The landing legs of a drone are joined by level cross tubes that carry the battery. Design one half of the joint; the halves meet on the plane through both tubes' axes.

Datum: where the axes cross, in mm inboard and up. The leg, 20 mm outside and 17 mm inside, leans inboard by 18 degrees as it rises. It has a 3.2 mm cross hole 5 mm up its axis, for an M3 bolt through both halves. The cross tube has the same section, starts 16 mm inboard, and has a 4.2 mm hole in its side at 28 mm. The other half has 2.3 mm pilot holes for 2.9 mm thread-forming screws at (-14, 10), (24, 16.5) and (14, -16.5).

Worst load: 95 N downward from the cross tube. Neither tube may slip or turn. 480 a year.

Two tubes meeting at 72 degrees, with ears between them, would take several set-ups on a mill. Sintered PA12 makes the shape in one go without a tool.

The half shells are 3.5 mm thick round the leg and 3 mm round the cross tube, with bores of 20.1 mm. The face stops 0.3 mm short of the joint plane, so the screws squeeze the tubes.

I don't trust friction alone on carbon. The M3 bolt carries the load into the leg: 95 N on two walls of 1.5 mm is 11 MPa of bearing pressure. A printed 4 mm peg enters the cross tube's hole and stops it sliding or turning.

The three ears are 7.7 mm thick, with 3.2 mm clearance holes. Each screw head sits in a 6 mm counterbore on a 4.7 mm floor, and the bolt's head has a flat of its own.

The model, in CadQuery:

```python
"""Leg clamp B."""

import math
import cadquery as cq

SPLIT = 0.3  # half the gap between two clamp halves
COUNTERBORE = {3: 6, 4: 7.5}
SPOT_FACE = COUNTERBORE[3]
LEG_D = 20
LEG_BORE = 17
SPLAY = 18
EAR_R, EAR_FLOOR, EAR_T, PRINT_PLAY = 4.5, 5, 8, 0.1
EAR_CLEAR = 3.2
YOKE_WALL, YOKE_SPAN, YOKE_REACH, YOKE_SEAT = 3, (-14, 24), 40, 16
YOKE_SCREWS = [(-14, 10), (24, 16.5), (14, -16.5)]
YOKE_BOLT, YOKE_FLAT, YOKE_SPOT = 5, 12.5, 8  # the bolt through the leg: its place along it, and its spot faces
YOKE_PEG, YOKE_PEG_Y = 4, 28  # pegs in the cross tube


def polar(r, angle, at=(0, 0)):
    return (at[0] + r * math.cos(angle), at[1] + r * math.sin(angle))


def belt(*circles):
    """The outline round two circles, each (u, v, diameter)."""
    (u0, v0, d0), (u1, v1, d1) = circles
    way = math.atan2(v1 - v0, u1 - u0)
    lean = math.acos((d0 - d1) / 2 / math.hypot(u1 - u0, v1 - v0))
    return (
        cq.Workplane("YZ")
        .moveTo(*polar(d0 / 2, way - lean, (u0, v0)))
        .lineTo(*polar(d1 / 2, way - lean, (u1, v1)))
        .threePointArc(polar(d1 / 2, way, (u1, v1)), polar(d1 / 2, way + lean, (u1, v1)))
        .lineTo(*polar(d0 / 2, way + lean, (u0, v0)))
        .threePointArc(polar(d0 / 2, way + math.pi, (u0, v0)), polar(d0 / 2, way - lean, (u0, v0)))
        .close()
    )


def drill(points, d, start, end):
    """Holes along x."""
    return cq.Workplane("YZ", origin=(start, 0, 0)).pushPoints(points).circle(d / 2).extrude(end - start)


LEG_DIR = (0, math.sin(math.radians(SPLAY)), math.cos(math.radians(SPLAY)))
LEG_PLANE = cq.Plane(origin=(0, 0, 0), xDir=(1, 0, 0), normal=LEG_DIR)  # its normal runs up a left leg

YOKE_BOLT_AT = polar(YOKE_BOLT, math.radians(90 - SPLAY))

# Joins a cross tube, along +y, to a left leg; this half lies toward -x
clamp = (
    cq.Workplane(LEG_PLANE)
    .workplane(offset=YOKE_SPAN[0])
    .circle((LEG_D + 2 * YOKE_WALL + 1) / 2)
    .extrude(YOKE_SPAN[1] - YOKE_SPAN[0])
)
clamp = clamp.union(cq.Workplane("XZ").circle(LEG_D / 2 + YOKE_WALL).extrude(-YOKE_REACH))
for (y, z), root in zip(YOKE_SCREWS, ((0, 6), (12, 6), (8, -5))):
    clamp = clamp.union(belt((y, z, 2 * EAR_R), (*root, 3 * EAR_R)).extrude(-EAR_T))
clamp = clamp.cut(cq.Workplane("XY", origin=(-SPLIT, 10, 0)).box(30, 100, 80, centered=(False, True, True)))

# Seats of the leg and the cross tube
clamp = clamp.cut(cq.Workplane(LEG_PLANE).circle((LEG_D + PRINT_PLAY) / 2).extrude(40, both=True))
clamp = clamp.cut(
    cq.Workplane("XZ", origin=(0, YOKE_SEAT, 0))
    .circle((LEG_D + PRINT_PLAY) / 2)
    .extrude(YOKE_SEAT - YOKE_REACH)
)
clamp = clamp.union(drill([(YOKE_PEG_Y, 0)], YOKE_PEG, -LEG_BORE / 2, -(LEG_D + YOKE_WALL) / 2))

# The bolt through the leg
clamp = clamp.cut(drill([YOKE_BOLT_AT], EAR_CLEAR, 0, -LEG_D))
clamp = clamp.cut(drill([YOKE_BOLT_AT], YOKE_SPOT, -YOKE_FLAT, -LEG_D))

# Counterbored holes in one half of a printed clamp; the screws form their threads in the other
clamp = clamp.cut(drill(YOKE_SCREWS, EAR_CLEAR, 0, -20))
clamp = clamp.cut(drill(YOKE_SCREWS, SPOT_FACE, -EAR_FLOOR, -20))

result = clamp
```
